- Stops the turning turret of a small robot arm 171 degrees either way from straight ahead, against a fixed fin on the base.
- Datum: the waist axis and the flat underside of the turret's skirt.
- Seat: a recess in the aluminium skirt, 52.1 mm wide and 13 deep, with 6.5 mm corners. It starts 109 mm from the axis and is open outward. There are 19 mm of solid metal above its middle.
- A rubber pad is glued to each flank, from radius 111 to 153 and from 0.5 to 12.5 mm below the datum.
- The fixed fin is 8 mm thick and its top is 1 mm below the datum. Near either stop it passes under the outer part of the seat, to about 11 mm from its middle.
- The base's top face is 14 mm below the datum.
- Load: 25 kN from either side, at radius 132, 6.5 mm below the datum.
- Coolant mist. 300 a year.

The load has to cross from a thin upright into soft aluminium, so I make a tee: a wide foot in the recess and a fin that hangs from it. The fin is 8 mm thick, 45 long and ends 12.5 mm below the datum, which backs the whole pad and clears the base by 1.5 mm.

The foot's lower face is 3 mm above the datum, so the lever is 9.5 mm. 25 kN × 9.5 mm over 45 × 8²/6 mm³ is 495 MPa, before counting the 2 mm root radii. 42CrMo4 bar thick enough for this part, tempered as sold, yields at 650 or more, so no heat treatment follows the milling.

The foot is 10 mm thick and 52 wide. With 0.1 mm of play in the recess, its sides help the screws to take the thrust. Two M8 screws hold it. They are countersunk, because the fixed fin passes only 4 mm below the foot and an 8 mm cap head would strike it. The steel is blackened.

The model, in OpenSCAD:

```openscad
// Stop dog. Z is the waist axis, with z = 0 on the floor, so the skirt's underside lies at z = 122. The dog lies toward -X.

$fn = 96;
eps = 0.01;

fin_thickness = 8;
fin_root = 2;
stop_corner = 6.5;
box_top = 108;
skirt_z = 122;
dog_x = [-154, -128, -109];
dog_half = 26;
dog_side = [[dog_x[2], dog_half, stop_corner], [dog_x[1] - 1, dog_half, 3], [dog_x[0], 8, 3]];

seat = skirt_z + 13;
foot = skirt_z + 3;
tip = box_top + 1.5;
corners = concat(dog_side, [for (i = [2:-1:0]) [dog_side[i].x, -dog_side[i].y, dog_side[i][2]]]);
spots = [for (side = [1, -1]) [-119.5, side * 31 / 2]];
screw = 8;
clear = 9;

function countersink(size) = 2.24 * size;  // ISO 10642

function xy(c) = [c.x, c.y];
function unit(v) = v / norm(v);

// The points of an arc of radius r that rounds corner c, between its neighbours.
function rounded(before, c, after, r) =
    let (
        u = unit(before - c),
        v = unit(after - c),
        half = acos(u * v) / 2,
        centre = c + unit(u + v) * r / sin(half),
        first = c + u * r / tan(half) - centre,
        start = atan2(first.y, first.x),
        turn = (cross(-u, v) > 0 ? 1 : -1) * (180 - 2 * half),
        steps = ceil($fn * abs(turn) / 360)
    )
    [for (k = [0:steps]) centre + r * [cos(start + turn * k / steps), sin(start + turn * k / steps)]];

// A face through corners [u, v]; a third number rounds the corner.
module outline(corners) {
    n = len(corners);
    polygon([
        for (i = [0:n - 1])
            let (c = corners[i])
            each is_undef(c[2])
                ? [xy(c)]
                : rounded(xy(corners[(i + n - 1) % n]), xy(c), xy(corners[(i + 1) % n]), c[2])
    ]);
}

// The plate with its fin, along X.
module tee() {
    y = fin_thickness / 2;
    translate([dog_x[0] - 1, 0, 0])
        rotate([90, 0, 90])
            linear_extrude(dog_x[2] - dog_x[0] + 2)
                outline([
                    [2 * dog_half, seat], [2 * dog_half, foot], [y, foot, fin_root], [y, tip],
                    [-y, tip], [-y, foot, fin_root], [-2 * dog_half, foot], [-2 * dog_half, seat]
                ]);
}

// A countersunk hole, up from z = 0.
module countersunk_hole() {
    r = clear / 2;
    sink = countersink(screw) / 2;
    translate([0, 0, -eps]) {
        cylinder(r = r, h = seat - foot + 2 * eps);
        cylinder(r1 = sink + eps, r2 = r, h = sink - r + eps);
    }
}

difference() {
    intersection() {
        tee();
        translate([0, 0, tip - 1])
            linear_extrude(seat - tip + 2)
                outline(corners);
    }
    for (s = spots)
        translate([s.x, s.y, foot])
            countersunk_hole();
}
```
